- Joins a 10 mm stainless tube to the wall of a warm-water tank, at three places on each incubator: 9,000 a year.
- The wall is flat 1.2 mm stainless 304 with an 8 mm hole. The tube stands square on it, centred on the hole, and ends on its surface.
- Both joints must be watertight at 37 °C and 0.07 bar.
- Users push hoses on by hand: 50 N across the tube, up to 41 mm from the wall.
- The insulation leaves an opening 28 mm wide round the tube.

A hose pushed on with 50 N at 41 mm bends the joint with about 2 N m. Welded straight to 1.2 mm sheet, the tube would put that into a ring only 10 mm across.

This collar is 20 mm across. It halves the force at the edge of the joint and doubles the length of weld on the thin wall. It also leaves 4 mm of insulation opening on each side.

It is turned from 20 mm bar in 304, the same steel as tube and wall, so all three weld together. The bore is 10.2 mm. At 10 mm, the tube's own size, it would leave no play, and a tube slightly over size would not go in. The gap of 0.1 mm all round is closed by the upper weld. The 8 mm height holds a 10 mm tube within 1.5° of square while it is welded and brings the upper weld away from the thin sheet. There are no other features, so one short lathe cycle makes it.

The model, in OpenSCAD:

```openscad
// Spud. Spreads a pipe's load on the tank's wall.

$fn = 96;

PIPE_D = 10;
PLAY = 0.2;  // lets in a tube slightly over size
SPUD_D = 20;
SPUD_H = 8;
eps = 0.01;

difference() {
    cylinder(d = SPUD_D, h = SPUD_H);
    translate([0, 0, -eps])
        cylinder(d = PIPE_D + PLAY, h = SPUD_H + 2 * eps);
}
```
